Folding driver for small slotted screws, tip 3/32 in wide, squeezed in beside a pocket tool's pliers. Datum: its pivot, x toward the tip when closed, y toward the handle's mouth, z from the pliers' mid-plane.

- Pivot barrel 3.9 mm.
- At x = 19.5 the pliers' flank is at z = 1.4 and the next blade's face at z = 3.0. That blade's spine is at y = 4.9, the walls' rim at about y = 4.3.
- A fingernail must lift this part with everything else in its handle closed. The can opener's finger hold, on the pliers' side, ends at x = 14.5.
- Leaf spring, 1.2 mm thick, 40 to 50 N: face 4.5 mm from the pivot on the -y side, falling away toward the tip at 17° to x, ending 2 mm past the perpendicular's foot toward the butt.
- A 50 N push on the tip must seat it; up to 190° of swing.
- Rain, sweat. Yearly need: 200,000.

Only 1.6 mm is free between the pliers and the next blade, so the driver is 1 mm thick. It lies from z = 1.7 to 2.7 and clears each by 0.3 mm. It is blanked from 420 stainless, hardened to 50 HRC and ground at the tip.

The finger hold decides the outline. A hooked lug rises beside the pliers and ends at x = 19.5, 5 mm from the other hold. Its top is at y = 6.4 and the outer end of its lip's underside at 5.5, which is 0.6 mm above the next blade's spine. That is little room for a nail, but more height would bring the lug further into the closed tool.

The tip is 2.38 mm wide and 0.4 mm thick, tapered 8° a face. It leans 8°, so its axis passes 1.3 mm to the stop side of the pivot, and pushing seats it. The cam has two flats, a round heel, a kick 8 mm out and a step undercut 5° against the leaf's end.

The model, in FreeCAD:

```python
"""Small driver. Origin on the pivot; z = 0 is the face toward the pliers, 1.7 from their mid-plane."""

import FreeCAD as App
import Part
from FreeCAD import Vector
from math import cos, radians, sin, sqrt, tan

HOLE = 4
LEAF_T = 1.2
LEAF_SLOPE = 17  # the leaf's angle to x, falling away toward the closed driver's tip
UNDERCUT = 5  # the stop face leans over the leaf's end, so that thrust seats it
DRIVER_SWING = 190  # past straight: a push from the butt seats a driver on its stop
JAW_T = 5
CAM_FLAT, CAM_SHUT, CAM_OPEN, KICK, STEP = 4.5, 2, 3, 8, 1.4  # the leaf's arms that hold them shut and open, and off the floor
SPINE = 4.9
RICASSO = (9, -3.9)
TOOL_L = 27
LUG_TOP, LUG_LIP, LUG_REACH = 5.7, 0.9, 1.6  # a fingernail hooks under it, at the walls' rim
SIDE_LUG = 19.5
SMALL_T, SMALL_RISE = 1, 0.7  # the small driver's lug passes beside the jaw's nose, and its lip stands over the serrated knife's spine
CORNER_R, ROUNDED = 0.4, (7, 22)  # corners are rounded over this stretch
TIP_Y, TIP_LEAN, TIP_ANGLE, FLANK = -2.5, 8, 8, 1.5  # open, a driver's axis runs to the middle of the butt
SMALL_TIP = (2.38, 0.4)


def turned(x, y, angle):
    a = radians(angle)
    return Vector(x * cos(a) - y * sin(a), x * sin(a) + y * cos(a), 0)


def lug(x, rise=0):
    """Its outline, from the foot of its hollow over the lip and down the back."""
    top = LUG_TOP + rise
    return [(x - LUG_REACH, LUG_TOP - 3.2), (x - LUG_REACH, top - 1.3), (x, top - LUG_LIP), (x, top), (x - 2.8, top), (x - 4.2, LUG_TOP - 1.35)]


def on_tip(back, across):
    return Vector(TOOL_L, TIP_Y, 0) + turned(-back, across, -TIP_LEAN)


def tip_bevels(tip, thickness):
    """What a wheel takes off both sides of the tip."""
    run = JAW_T / tan(radians(TIP_ANGLE))
    wedges = []
    for side in (1, -1):
        z = (thickness + side * tip[1]) / 2
        rim = z + side * JAW_T
        profile = [(0, z), (run, rim), (-1, rim), (-1, z), (0, z)]
        outline = Part.makePolygon([on_tip(back, -SPINE) + Vector(0, 0, height) for back, height in profile])
        wedges.append(Part.Face(outline).extrude(turned(0, 2 * SPINE, -TIP_LEAN)))
    return Part.makeCompound(wedges)


def implement(thickness, swing, run, radius):
    """The cam base that all implements share, with a blade that runs from the kick round to the spine."""
    shut = 180 - LEAF_SLOPE
    opened, lean = shut - swing, tan(radians(UNDERCUT))
    step = [turned(CAM_SHUT + lean * (LEAF_T - y), CAM_FLAT + y, opened) for y in (STEP, 0)]
    heel, toe, kick = turned(-CAM_OPEN, CAM_FLAT, opened), turned(CAM_SHUT, CAM_FLAT, shut), turned(-KICK, CAM_FLAT, shut)

    cam_r = (heel.Length + toe.Length) / 2
    chord = toe - heel
    outward = Vector(chord.y, -chord.x, 0).normalize()
    crest = (heel + toe) * 0.5 + outward * (cam_r - sqrt(cam_r**2 - (chord.Length / 2) ** 2))
    cam = Part.Arc(heel, crest, toe).toShape()

    outline = Part.makePolygon([toe, kick, *[Vector(*p) for p in run], *step, heel])
    body = Part.Face(Part.Wire(outline.Edges + [cam])).extrude(Vector(0, 0, thickness))
    corners = [
        e for e in body.Edges
        if e.BoundBox.ZLength > thickness / 2 and ROUNDED[0] < e.CenterOfMass.x < ROUNDED[1]
    ]
    body = body.makeFillet(radius, corners)
    return body.cut(Part.makeCylinder(HOLE / 2, thickness + 2, Vector(0, 0, -1)))


def driver_blank(tip, belly_points, back_points, thickness):
    blade = [on_tip(back, side * tip[0] / 2) for back, side in ((FLANK, -1), (0, -1), (0, 1), (FLANK, 1))]
    return implement(thickness, DRIVER_SWING, [*belly_points, *blade, *back_points], CORNER_R)


blank = driver_blank(SMALL_TIP, [RICASSO], [(SIDE_LUG - LUG_REACH, 0.5), *lug(SIDE_LUG, SMALL_RISE)[1:]], SMALL_T)

result = blank.cut(tip_bevels(SMALL_TIP, SMALL_T))
Part.show(result)
```
